- Carries a servo's torque from its last wheel to the steering arm, turns the position sensor, and stops at both ends of travel.
- Datum: shaft axis; z from the servo's floor; 0° is mid-travel. Sizes in mm.
- Bearings: bore 4.26, z 19.6 to 22.8; bush bore 4.0, z 27.9 to 29.7.
- Sensor shaft from below: Ø2.5 with flats 1.8 apart, parallel to 0°, ending at z 22.25. No lash allowed.
- Wheel: bore 4.5, z 23.3 to 25.8, pushed on from below.
- A neighbouring gear sweeps to 2.37 from the axis, z 21.4 to 23.0.
- Fixed stops, with faces 1.0 behind the axis, begin 3.6 from it and at z 26.1, and must be met at ±90°.
- Arm hub: 20-tooth spline, Ø3.9, one tooth at −45°, z 31.0 to 33.6; M2 screw from above.
- Load: 0.216 N m; 73 rpm.
- 200,000 a year.

Three features must keep their angles: sensor socket, stop dog and spline. Metal injection moulding forms them together, so nothing needs clocking later. The thread is tapped, and foot, wheel seat and journal are ground.

- The foot is Ø4.2: it runs in the 4.26 bore and passes the neighbouring gear by 0.27 mm.
- The socket's flats are 1.76 mm apart, 0.04 mm tight on the sensor's plastic shaft.
- The wheel's seat is Ø4.53, a 0.03 mm press. A Ø5.4 flange above it stops the wheel and ends 0.1 mm under the bush.
- The dog is 2 mm wide and reaches 5.8 mm from the axis, so it overlaps the stops by 2.2 mm.
- The journal is Ø3.96 in the 4.0 bush.
- The weakest section in torsion is the spline, with a 3.3 mm root round the M2 thread. 0.216 N m gives under 40 MPa there.

CAD program (build123d, mm):

```python
"""Output shaft."""

import math
from build123d import *

CASE_H = 29
DRAFT = 0.6
WALL = 1.1
PLAY = 0.1
CEILING = CASE_H - WALL
RING_TOP = 30.8
MODULE = 0.3
MESH_4 = (MODULE, 10, 43, 2.5)
OUTPUT_WHEEL_Z = 23.3
PRESS = 0.03
SEAT_LEAD_IN = 0.3
SEAT_PLAY = 0.02
OUTPUT_FOOT, OUTPUT_TOP = 19.9, 33.6
FOOT_D, OUTPUT_BORE, FLANGE_D, JOURNAL_D = 4.2, 4.5, 5.4, 3.96  # the neighbouring gear passes the foot; the flange stops the output wheel and bears under the bush
SPLINE_D, SPLINE_ROOT, SPLINE_TEETH, SPLINE_Z = 3.9, 3.3, 20, RING_TOP  # the 20-tooth spline of mini servo horns
SOCKET_DEPTH, SOCKET_LEAD_IN, DRILL_POINT = 2.7, 0.2, 0.3
THREAD_DEPTH, TAP_DRILL, TAP_DRILL_DEPTH = 6.3, 1.6, 7.5
BUSH_Z = CEILING
FLANGE_Z, FLANGE_TOP = OUTPUT_WHEEL_Z + MESH_4[3], BUSH_Z - PLAY
DOG_W, DOG_R, DOG_TOP = 2, 5.8, 27.5  # the stop dog is one with the shaft, and so is clocked to socket and spline
POT_SHAFT_D, POT_FLATS, POT_PRESS = 2.5, 1.8, 0.04  # the flats of the plastic shaft are tight in the output's socket, so the feedback has no lash
SOCKET_D, SOCKET_FLATS = POT_SHAFT_D + SEAT_PLAY, POT_FLATS - POT_PRESS
ARM_MIDWAY = -45
CENTRE_SCREW_D = 2
HIGH = (Align.CENTER, Align.CENTER, Align.MAX)


def level(z):
    return Plane.XY.offset(z)


def spline_points(play=0):
    """Serrations with a flat at tip and root, the first one on +x."""
    step, tip, root = 2 * math.pi / SPLINE_TEETH, SPLINE_D / 2 + play, SPLINE_ROOT / 2 + play
    return [(r * math.cos((k + share) * step), r * math.sin((k + share) * step)) for k in range(SPLINE_TEETH) for r, share in ((root, -0.4), (tip, -0.1), (tip, 0.1), (root, 0.4))]


OUTPUT_LOWER = [  # radius and height: the foot, the lead-in and the wheel's seat
    (FOOT_D / 2, OUTPUT_FOOT),
    (FOOT_D / 2, OUTPUT_WHEEL_Z - SEAT_LEAD_IN),
    ((OUTPUT_BORE + PRESS) / 2, OUTPUT_WHEEL_Z),
    ((OUTPUT_BORE + PRESS) / 2, FLANGE_Z),
]

with BuildPart() as shaft:
    with BuildSketch(Plane.XZ):
        Polygon((0, OUTPUT_FOOT), *OUTPUT_LOWER, (FLANGE_D / 2, FLANGE_Z), (FLANGE_D / 2, FLANGE_TOP), (JOURNAL_D / 2, FLANGE_TOP), (JOURNAL_D / 2, SPLINE_Z), (0, SPLINE_Z), align=None)
    revolve(axis=Axis.Z)
    chamfer(shaft.edges().sort_by(Axis.Z)[0], SOCKET_LEAD_IN)
    with Locations((0, 0, FLANGE_Z)):
        Box(DOG_R, DOG_W, DOG_TOP - FLANGE_Z, align=(Align.MIN, Align.CENTER, Align.MIN))
    with BuildSketch(level(SPLINE_Z)):
        Polygon(*spline_points(), align=None, rotation=ARM_MIDWAY)
    extrude(amount=OUTPUT_TOP - SPLINE_Z, taper=DRAFT / 2)
    # socket with two flats for the potentiometer's shaft
    with BuildSketch(level(OUTPUT_FOOT)):
        Circle(SOCKET_D / 2)
        Rectangle(SOCKET_D, SOCKET_FLATS, mode=Mode.INTERSECT)
    extrude(amount=SOCKET_DEPTH, mode=Mode.SUBTRACT)
    chamfer(shaft.faces().sort_by(Axis.Z)[0].inner_wires()[0].edges(), SOCKET_LEAD_IN)
    with Locations((0, 0, OUTPUT_TOP)):
        Cylinder(CENTRE_SCREW_D / 2, THREAD_DEPTH, align=HIGH, mode=Mode.SUBTRACT)
        Cylinder(TAP_DRILL / 2, TAP_DRILL_DEPTH, align=HIGH, mode=Mode.SUBTRACT)
    with Locations((0, 0, OUTPUT_TOP - TAP_DRILL_DEPTH)):
        Cone(0, TAP_DRILL / 2, DRILL_POINT * TAP_DRILL, align=HIGH, mode=Mode.SUBTRACT)

result = shaft.part
```
